A floor robot's squeegee trails behind it on a ball joint, and this pin hangs that ball under a 4 mm carrier sheet with an 11 mm hole. The ball has a 16 mm bore 16.8 mm long and must turn freely, while its outer ring has an opening of about 25 mm on the underside. If the squeegee catches, the drive pulls sideways at the ball's middle with up to 480 N; the joint is always wet, the nut is reached only from above, and 1,500 pins are needed a year.

The pin is a shoulder bolt of its own length. Its 16 mm journal is 17 mm long, so the shoulder clamps against the carrier and leaves the ball 0.2 mm of play, however hard the nut is drawn.

Above the shoulder an M10 end takes a lock nut. A snagged squeegee bends it with 480 N × 8.5 mm = 4.1 N m, or 76 MPa at the thread's root of 8.2 mm.

It is turned from 30 mm hexagon bar, so the 5 mm head needs no milling and a spanner can hold it from below. That head is wider than the ring's opening: if the ball is ever torn out of its ring, the squeegee still hangs on the robot. Stainless 303 stands the water and cuts freely on the lathe.

The part in build123d (millimetres):

```python
"""Swing pin. Turned from hexagon bar."""

import math
from build123d import *

ARM_T = 5
ARM_GAP = 6


def outline(points, grow=0.0):
    """A face in XY through corners (x, y) or (x, y, radius), counter-clockwise, grown outward by grow."""
    corners, radii = [], []
    for a, b, c in zip(points[-1:] + points[:-1], points, points[1:] + points[:1]):
        u, v = (Vector(b[:2]) - Vector(a[:2])).normalized(), (Vector(c[:2]) - Vector(b[:2])).normalized()
        corners.append(Vector(b[:2]) + Vector(u.Y + v.Y, -u.X - v.X) * (grow / (1 + u.dot(v))))
        radii.append(b[2] + math.copysign(1, u.cross(v).Z) * grow if len(b) > 2 else 0)
    face = Face(Wire.make_polygon(corners))
    for corner, radius in zip(corners, radii):
        if radius > 0:
            face = face.fillet_2d(radius, [face.vertices().sort_by_distance(corner)[0]])
    return face


SWING_JOURNAL = ARM_T + 2 * ARM_GAP
SWING_HEX = 30
SWING_PIN = [(0, -5), (8, -5), (8, SWING_JOURNAL - 0.5), (7.5, SWING_JOURNAL), (5, SWING_JOURNAL), (5, SWING_JOURNAL + 16), (4, SWING_JOURNAL + 17), (0, SWING_JOURNAL + 17)]

with BuildPart() as pin:
    with BuildSketch(Plane.XZ):
        add(outline(SWING_PIN))
    revolve(axis=Axis.Z)
    with BuildSketch(Plane.XY.offset(SWING_PIN[0][1])):
        RegularPolygon(SWING_HEX / 2, 6, major_radius=False)
    extrude(amount=-SWING_PIN[0][1])

result = pin.part
```
